A hollow shaft in a robot's forearm drives a gear reducer. This piece joins the two and lets the shaft grow lengthwise as the arm warms.

Datum: front end of the shaft, measured forward.
- The shaft is a hardened tube, 50 mm outside. Its bore is ground to 36.98 mm and free for 97 mm behind the datum.
- The reducer's input has an internal involute spline, module 0.8, 56 teeth, from 6 to 33 mm ahead. It runs in oil.
- A second shaft, 30 mm in diameter, turns at its own speed through the middle.
- The shaft is pushed in with this piece leading, through a shaft seal of 50 mm bore.
- Peak torque 25 Nm, reversing. Play must be small, since it shows at the tool.

Yearly need: 40.

25 Nm is little for this diameter, so play and fit decide the shape. I turn the piece from 42CrMo4 with a 40 mm spigot, ground to 37.02 mm and shrunk into the tube. The 0.04 mm of interference presses with about 22 MPa and holds some 220 Nm, nearly nine times the peak. No key or pin is needed, and there is no play.

The external teeth are 30 mm long, and 24 mm of them engage. They are hobbed with 0.03 mm of backlash, enough to slide in oil. Their root, 42.8 mm, lies above the spigot, so the hob runs out freely at that end.

Over the teeth the piece measures 46.4 mm and passes the 50 mm seal without touching its lip. A 1.5 mm chamfer leads it into the reducer. The 32 mm bore leaves 1 mm all round the inner shaft.

The model, in CadQuery:

```python
"""A4 spline. Shrunk into the A4 tube, where it holds 220 N m; its teeth slide in the reducer's input."""

import math
import cadquery as cq


def polar(r, angle, about=(0, 0)):
    return about[0] + r * math.cos(math.radians(angle)), about[1] + r * math.sin(math.radians(angle))


LEAD = 0.5
PRESS = {12: 0.022, 15: 0.025, 20: 0.03, 22: 0.03, 24: 0.03, 30: 0.03, 36: 0.04, 37: 0.04, 38: 0.04, 50: 0.04, 55: 0.05, 60: 0.05}  # interference by diameter
RING_FIT = 0.01
A5_TUBE = (30, 5)
SPLINE_MODULE, SPLINE_TEETH, SPLINE_LONG, SPLINE_PLAY, SPLINE_SPIGOT = 0.8, 56, 30, 0.03, 40  # A4 tube to its reducer, in oil
SPLINE_D = SPLINE_MODULE * (SPLINE_TEETH + 2)
NEEDLE = (30, 37, 20)


def flank(module, teeth, backlash):
    """Points up one involute side of the tooth gap that lies on +x."""
    pitch_r, pressure = module * teeth / 2, math.radians(20)
    base_r, root_r = pitch_r * math.cos(pressure), pitch_r - 1.25 * module
    gap = math.pi / 2 * module + backlash
    involute = lambda a: math.tan(a) - a
    half = lambda r: gap / 2 / pitch_r - involute(pressure) + involute(math.acos(min(base_r / r, 1)))
    return [polar(r, math.degrees(half(r))) for r in (root_r + 2.4 * module * k / 6 for k in range(7))]


def tooth_gap(points, length):
    other = [(x, -y) for x, y in points[::-1]]
    return (
        cq.Workplane("XY")
        .moveTo(*points[0])
        .spline(points[1:], includeCurrent=True)
        .lineTo(*other[0])
        .spline(other[1:], includeCurrent=True)
        .close()
        .extrude(length)
    )


NEEDLE_SEAT_D = NEEDLE[1] - 2 * RING_FIT

seat_r = (NEEDLE_SEAT_D + PRESS[NEEDLE[1]]) / 2
tip_r = SPLINE_D / 2
bore_r = (A5_TUBE[0] + 2) / 2
crown = 1.5

# The turned blank: every outer corner is chamfered, the top rim by crown.
stub = (
    cq.Workplane("XZ")
    .polyline([
        (bore_r + LEAD, -SPLINE_SPIGOT),
        (seat_r - LEAD, -SPLINE_SPIGOT),
        (seat_r, -SPLINE_SPIGOT + LEAD),
        (seat_r, 0),
        (tip_r - LEAD, 0),
        (tip_r, LEAD),
        (tip_r, SPLINE_LONG - crown),
        (tip_r - crown, SPLINE_LONG),
        (bore_r + LEAD, SPLINE_LONG),
        (bore_r, SPLINE_LONG - LEAD),
        (bore_r, -SPLINE_SPIGOT + LEAD),
    ])
    .close()
    .revolve(360, (0, 0), (0, 1))
)

# Straight teeth, the first on +x.
gap = tooth_gap(flank(SPLINE_MODULE, SPLINE_TEETH, SPLINE_PLAY), SPLINE_LONG).val()
gaps = (
    cq.Workplane("XY")
    .polarArray(0, 180 / SPLINE_TEETH, 360, SPLINE_TEETH)
    .eachpoint(lambda loc: gap.moved(loc))
)

result = stub.cut(gaps)
```
